In each forearm of our humanoid a drive rocks the wrist through a link. I need the crank that goes on the drive.

The drive's output face is the datum. Its flange is 41 mm across with a 12 mm cable bore, which must stay open, and it takes four M2.5 screws on a 31 mm circle at 45° and one 2.5 mm spring pin on the same circle at 180°.

The link's pivot is a shoulder screw with 4 mm of M4 thread, at 0° and 16 mm from the axis. The link sweeps across the crank's front with its near side 5.5 mm from the output face, so nothing may stand higher than that.

The drive peaks at 8.3 N m and turns 40° each way. At the ends the link's effective lever is 12.3 mm, and the pivot sees 0.68 kN. 200 a year.

I make the crank a full disc, not an arm. It can then be turned from bar, and only the holes are left to drill.

The plate is 5 mm thick, which leaves 0.5 mm under the link and gives the pivot's thread its full 4 mm. With 0.68 kN on an M4 thread that is taken out for service, I choose 7075-T6.

The link passes over the fixing screws, so their heads are sunk 2.8 mm, and 2.2 mm of plate stays under them. Four M2.5 screws at about 2.6 kN hold 4 × 2.6 × 0.15 × 15.5 = 24 N m by friction, nearly three times the peak. The spring pin is a second path.

A rim reaches 1.5 mm down over the 41 mm flange and centres the crank, so the pivot's radius doesn't depend on clearance in the screw holes. Outside, the disc is 45 mm. The middle is bored to 12 mm, in line with the drive's cable bore.

CAD program (build123d, mm):

```python
"""Wrist crank."""

import math
from collections import namedtuple
from functools import cache
from build123d import *

X = Vector(1, 0, 0)
Z = Vector(0, 0, 1)
Thread = namedtuple("Thread", "pitch clear head key lengths")  # ISO 4762 class 12.9, with the lengths in stock; all go in with medium thread lock
THREADS = {2: Thread(0.4, 2.4, 3.8, 1.5, (6, 10)), 2.5: Thread(0.45, 2.9, 4.5, 2, (8, 12, 16, 20, 25)), 3: Thread(0.5, 3.4, 5.5, 2.5, (8, 12, 16, 20, 25, 30, 45)),
           4: Thread(0.7, 4.5, 7, 3, (12, 16, 20, 25, 35)), 5: Thread(0.8, 5.5, 8.5, 4, (16, 20, 25, 35)), 6: Thread(1, 6.6, 10, 5, ()), 8: Thread(1.25, 9, 13, 6, ())}
LEAD_IN = 0.4
Module = namedtuple("Module", "d length bore flange disc front back seat pilot rear fixed_circle out_circle screw count out_screw out_count flex bearing stator gap board rated peak rpm grams")
MODULES = {
    "52": Module(52, 62, 12, 41, 4, 9, 26, 31, 41, 40.6, 46.5, 31, 2.5, 4, 2.5, 4, 28, "6703", 38, 27, "small", 3.5, 8.3, 80, 320),
    "60": Module(60, 63, 12, 48, 4, 9, 27, 32, 47, 46, 54, 37, 2.5, 4, 2.5, 4, 35.5, "6703", 43, 29, "small", 6.6, 23, 75, 450),
    "70": Module(70, 72.5, 18, 56, 5, 11, 33, 39, 56, 55.6, 63, 44, 3, 6, 3, 6, 43, "6705", 52, 37, "medium", 19.8, 42, 68, 730),
    "80": Module(80, 73, 18, 66, 5, 11, 34, 40, 63, 62, 73, 54, 3, 6, 3, 6, 51, "6705", 58, 41, "medium", 32, 69, 61, 900),
    "97": Module(97, 85.5, 27, 79, 6, 14, 41, 48, 78, 74, 88, 65, 4, 6, 4, 6, 63.5, "6707", 70, 50, "large", 48, 121, 54, 1500),
    "120": Module(120, 100.5, 32, 99, 7, 17, 48, 56, 98, 86, 109, 84, 5, 8, 5, 8, 81, "6708", 81, 58, "large", 94, 267, 44, 2520),
    "120S": Module(120, 84, 32, 99, 7, 14, 39, 47, 98, 92, 109, 84, 5, 8, 5, 8, 81, "6708", 87, 65, "large", 94, 267, 44, 2300),  # the compact hip unit
}
MODULES["85"] = MODULES["80"]._replace(d=85, length=79, back=40, seat=47, fixed_circle=75, out_circle=52, screw=4, count=12, out_screw=5, flex=63.5, grams=1400)
OUTPUT_PINS = {"52": (12, (180,)), "60": (12, (0, 180)), "70": (16, (30, 210)), "80": (16, (30, 210)), "85": (20, (30, 210)), "97": (16, (30, 210)),
               "120": (20, (22.5, 202.5)), "120S": (20, (22.5, 202.5))}
WRIST_LEVER = Vector(0, 16, 0)


def rod(d, start, way, length):
    """A cylinder from start along way."""
    return Solid.make_cylinder(d / 2, length, Plane(origin=start, z_dir=way))


def outline(corners, plane=Plane.XY):
    """A face through corners (u, v) or (u, v, radius) on a plane."""
    face = Face(Wire.make_polygon([c[:2] for c in corners]))
    for u, v, radius in (c for c in corners if len(c) > 2):
        face = face.fillet_2d(radius, [min(face.vertices(), key=lambda p: math.hypot(p.X - u, p.Y - v))])
    return plane * face


def turned(profile, start=(0, 0, 0), way=Z):
    """A solid of revolution from corners (radius, height) or (radius, height, corner radius), standing on start along way."""
    return Plane(origin=start, z_dir=way) * Solid.revolve(outline(profile, Plane.XZ), 360, Axis.Z)


Cut = namedtuple("Cut", "kind at way d depth outer", defaults=[0])  # drill, tap, ream, pocket, fit (a bored seat), spigot (leaves a pin of d within outer)
Station = namedtuple("Station", "at out across clock", defaults=[0])  # a module's output face, the way it looks, and where its first screw lies


def cut_solid(c):
    r = c.d / 2
    if c.kind in ("tap", "ream"):
        core, run_out = (r - THREADS[c.d].pitch / 2, 2 * THREADS[c.d].pitch) if c.kind == "tap" else (r - 0.1, 1)
        profile = [(0, 0), (r, 0), (r, c.depth), (core, c.depth), (core, c.depth + run_out), (0, c.depth + run_out)]
    elif c.kind == "fit":
        profile = [(0, 0), (r + LEAD_IN, 0), (r, LEAD_IN), (r, c.depth), (0, c.depth)]
    elif c.kind == "spigot":
        profile = [(r - LEAD_IN, 0), (c.outer / 2, 0), (c.outer / 2, c.depth), (r, c.depth), (r, LEAD_IN)]
    else:
        return rod(c.d, c.at, c.way, c.depth)
    return turned(profile, c.at, c.way)


def machine(cuts):
    """Takes the features off the part that is being built."""
    for c in cuts:
        add(cut_solid(c), mode=Mode.SUBTRACT, clean=False)


def circle(st, d, count, depth=0.0, first=0.0):
    """The points of a bolt circle, depth behind a station's face."""
    first += st.clock + (45 if count == 4 else 0)
    return [st.at - st.out * depth + st.across.rotate(Axis((0, 0, 0), st.out), first + 360 * k / count) * (d / 2) for k in range(count)]


def pin_places(size, st, depth=0.0, hands=(1,)):
    """Where an output's pins stand; a link that serves both sides, or has a mirrored twin, needs the places of both hands."""
    angles = sorted({hand * a % 360 for a in OUTPUT_PINS[size][1] for hand in hands})
    return [circle(st, MODULES[size].out_circle, 1, depth, a)[0] for a in angles]


def output_holes(size, st, plate, hands=(1, -1), outside=False):
    """Holes for an output's screws and pins through a plate, made from the flange's side or from outside."""
    m, (depth, way) = MODULES[size], (-plate, -st.out) if outside else (0, st.out)
    return [*(Cut("drill", p, way, THREADS[m.out_screw].clear, plate + 0.5) for p in circle(st, m.out_circle, m.out_count, depth)),
            *(Cut("drill", p, way, m.out_screw, plate + 0.5) for p in pin_places(size, st, depth, hands))]


OWN = Station(Vector(0, 0, 0), Z, X)


def sunk_heads(m, st, plate, deep=None):
    """Counterbores for the screws of an output flange, in a plate of that thickness."""
    return [Cut("pocket", p, -st.out, THREADS[m.out_screw].head + 1, deep or m.out_screw + 0.3) for p in circle(st, m.out_circle, m.out_count, -plate)]


CRANK_PLATE = 5


def wrist_crank_profile():
    r, c = MODULES["52"].flange / 2, LEAD_IN
    return [(6, 0), (r, 0), (r, c - 1.5), (r + c, -1.5), (r + 1.7, -1.5), (r + 2, -1.2), (r + 2, CRANK_PLATE - 0.5), (r + 1.5, CRANK_PLATE), (6.5, CRANK_PLATE), (6, CRANK_PLATE - 0.5)]


def wrist_crank_cuts():
    m = MODULES["52"]
    return [*output_holes("52", OWN, CRANK_PLATE, outside=True), *sunk_heads(m, OWN, CRANK_PLATE), Cut("tap", Vector(WRIST_LEVER.Y, 0, CRANK_PLATE), -Z, 4, 6.5)]


@cache
def make_wrist_crank():
    with BuildPart() as crank:
        add(turned(wrist_crank_profile()))
        machine(wrist_crank_cuts())
    return crank.part


result = make_wrist_crank()
```
